The belly cover of a survey aircraft is a thin trough, and its gasket pushes the long flanks outward. It needs an inner stiffener that holds them in. 200 a year.

Measure aft from the front of the opening, and down from its upper edge.
- Cover: 1.5 mm ASA, in an opening 245 long; about 185 wide at its front edge, 165 at its rear edge and up to 84 deep, with corners of radius 22 at the edge.
- Fixed frame: a lip stands 7 down from the opening's edge all round; its inner face lies 4.05 under the outer skin.
- Gasket on that lip: 0.045 N per mm of length, outward.
- The cover is pushed straight up into place by hand, and must find its way past the lip.
- Keep clear of a round window flange, 85 across, centred at 115, and of screws at 12 and 233.
- Outdoors, up to 45 °C.

Each flank is pushed out by about 0.045 x 199 = 9 N, and a 1.5 mm skin alone would bow off its gasket. The frame's lip is already there, so I hook onto it. A rail along each flank has an upright hook, 1.8 thick, standing 0.1 inside the lip. Its tip thins to 0.6 and the slope ends 4.5 from the edge, so the cover guides itself in.

The rails run from 23 to 222, which keeps them out of the 22 mm corners. Their foot starts at 7.4, just past the lip, and reaches out to the skin for the bond. Two hoops, 3 wide and 4 deep, follow the skin from rail to rail at 30 and 212, clear of window and screws, and keep the trough's shape.

The rails follow a doubly curved skin with an undercut hook. Sintered PA12 makes that in one piece without a tool.

The model, in CadQuery:

```python
"""Belly rim, modelled upside down: z counts down from the opening's upper edge, and y aft from the aircraft's nose, with the front of the opening at y = 385."""

import math
import cadquery as cq

SIDES = (1, -1)  # starboard, port, since the model lies upside down
GLUE = 0.15  # bond line
FAR = 400  # reaches well past the fuselage's skin
HULL_WALL = 1.5
HULL_DRAFT = 1
HULL_ROWS = [  # y, half width, height above the axis, depth below it, fullness above, fullness below
    (0, 0, 0, 0, 2, 2), (12, 25, 27, 21, 2.1, 2.1), (40, 46, 51, 38, 2.3, 2.2), (90, 65, 73, 55, 2.5, 2.3),
    (160, 79, 90, 68, 2.6, 2.4), (260, 89, 101, 79, 2.6, 2.4), (380, 93, 103, 88, 2.6, 2.4), (520, 91, 94, 94, 2.6, 2.4),
    (660, 80, 78, 91, 2.6, 2.4), (800, 63, 62, 78, 2.5, 2.3), (940, 46, 48, 59, 2.4, 2.2), (1080, 34, 37, 42, 2.2, 2.1),
    (1180, 28, 30, 31, 2.1, 2), (1255, 24.5, 24.5, 24.5, 2, 2), (1300, 24.5, 24.5, 24.5, 2, 2)]
HULL_STATIONS = (45, 57, 72, 90, 110, 134, 160, *range(190, 1240, 35), 1240, 1255, 1272, 1290)


class Hatch:
    def __init__(self, way, front, rear, seam, rail_in):
        self.way = way  # 1 on top, -1 in the belly
        self.front = front
        self.rear = rear
        self.seam = seam  # distance of its edge from the fuselage's axis
        self.rail_in = rail_in  # its hook rails stop so far from its front and rear edge


BELLY_COVER = Hatch(-1, 385, 630, 10, (23, 23))
FRAME_LIP = 7
FRAME_WALL = 2.4
RAIL_FOOT, RAIL_HOOP, HOOP_IN = (7.4, 13), (3, 4), 30  # inside each hatch: a rail is bonded between these heights over the seam; a hoop's width and depth, and its distance from the hatch's end
HOOK_T, HOOK_PLAY, HOOK_TIP, HOOK_LAND = 1.8, 0.1, (0.6, 1), 4.5  # a rail's hook: its tip's thickness and height, and the height at which its lead-in ends


def closed(points):
    """A wire through the points in turn, with a straight line back to the first."""
    curve = cq.Edge.makeSpline(points, parameters=list(range(len(points))))
    return cq.Wire.assembleEdges([curve, cq.Edge.makeLine(points[-1], points[0])])


def oval(angle, fullness):
    """A point of the unit section: fullness 2 is a circle, more is squarer."""
    c, s = math.cos(math.radians(angle)), math.sin(math.radians(angle))
    r = (abs(c) ** fullness + abs(s) ** fullness) ** (-1 / fullness)
    return r * c, r * s


def hull_row(y):
    """The fuselage's sizes at y, on a curve through its rows that never overshoots them."""
    at = [math.sqrt(row[0]) for row in HULL_ROWS]
    k = min(sum(a <= math.sqrt(y) for a in at), len(at) - 1) - 1
    step = at[k + 1] - at[k]
    t, sizes = (math.sqrt(y) - at[k]) / step, []
    for column in list(zip(*HULL_ROWS))[1:]:
        rates = [(b - a) / (q - p) for a, b, p, q in zip(column, column[1:], at, at[1:])]
        slopes = [rates[0], *(2 * p * q / (p + q) if p * q > 0 else 0 for p, q in zip(rates, rates[1:])), rates[-1]]
        sizes.append((1 + 2 * t) * (1 - t) ** 2 * column[k] + t * t * (3 - 2 * t) * column[k + 1]
                     + step * t * (1 - t) * ((1 - t) * slopes[k] - t * slopes[k + 1]))
    return sizes


def hull_skin(y, angle, way):
    half, top, bottom, full_top, full_bottom = hull_row(y)
    x, z = oval(angle, full_top if way > 0 else full_bottom)
    z *= top if way > 0 else bottom
    return cq.Vector(x * (half - z * math.tan(math.radians(HULL_DRAFT))), y, way * z)


def hull_normal(y, angle, way):
    along = hull_skin(y + 0.05, angle, way) - hull_skin(y - 0.05, angle, way)
    return along.cross(hull_skin(y, angle + 0.05, way) - hull_skin(y, angle - 0.05, way)).normalized() * way


def hull_point(y, angle, way, depth=0):
    """The point of the section at y that lies depth under the skin."""
    normal = hull_normal(y, angle, way)
    return hull_skin(y, angle, way) - cq.Vector(normal.x, 0, normal.z) * (depth / (normal.x ** 2 + normal.z ** 2))


def half_hull(way, depth, past=3):
    """The upper or lower half, running on by an angle past the parting plane."""
    angles = [(180 + 2 * past) * k / 18 - past for k in range(19)]
    return cq.Solid.makeLoft([closed([hull_point(y, a, way, depth) for a in angles]) for y in HULL_STATIONS])


def hatch_home(hatch):
    """Brings the hatch's seam into z = 0, its crown toward +z."""
    return cq.Location((0, 0, -hatch.seam)) * cq.Location((0, 0, 0), (0, 1, 0), 0 if hatch.way > 0 else 180)


def flank_x(hatch, y, z, depth):
    """Half the width of the fuselage, depth under its skin, at a place in the hatch's axes."""
    low, high = 0, 90
    for _ in range(16):
        middle = (low + high) / 2
        point = hull_point(y, middle, hatch.way, depth)
        low, high = (middle, high) if hatch.way * point.z - hatch.seam < z else (low, middle)
    return point.x


def rail_section(hatch, y, side):
    """Its foot runs out into the hatch. Its hook stands upright behind the edge of the frame's lip."""
    hook = flank_x(hatch, y, FRAME_LIP, HULL_WALL + GLUE + FRAME_WALL) - HOOK_PLAY
    skin = flank_x(hatch, y, RAIL_FOOT[1], HULL_WALL + GLUE)
    back = hook - HOOK_T
    points = [(back, HOOK_TIP[1]), (back + HOOK_TIP[0], HOOK_TIP[1]), (hook, HOOK_LAND), (hook, RAIL_FOOT[0]), (hook + FRAME_LIP, RAIL_FOOT[0]),
              (hook + FRAME_LIP, RAIL_FOOT[1]), (min(skin - 1.2, hook), RAIL_FOOT[1]), (back, RAIL_FOOT[0] + 1)]
    return cq.Wire.makePolygon([cq.Vector(side * x, y, z) for x, z in points], close=True)


hatch = BELLY_COVER

home, front, rear = hatch_home(hatch), hatch.front + hatch.rail_in[0], hatch.rear - hatch.rail_in[1]
hoop_foot = RAIL_FOOT[0] + 1.5
rim = (
    cq.Workplane("XY", origin=(0, 0, hoop_foot))
    .pushPoints([(0, hatch.front + HOOP_IN), (0, hatch.rear - HOOP_IN - RAIL_HOOP[0])])
    .box(2 * FAR, RAIL_HOOP[0], FAR - hoop_foot, centered=(True, False, False))
    .cut(half_hull(hatch.way, HULL_WALL + GLUE + RAIL_HOOP[1]).moved(home))
)
for side in SIDES:
    rim = rim.union(cq.Solid.makeLoft([rail_section(hatch, front + (rear - front) * k / 10, side) for k in range(11)]))

result = rim.intersect(half_hull(hatch.way, HULL_WALL + GLUE).moved(home))
```
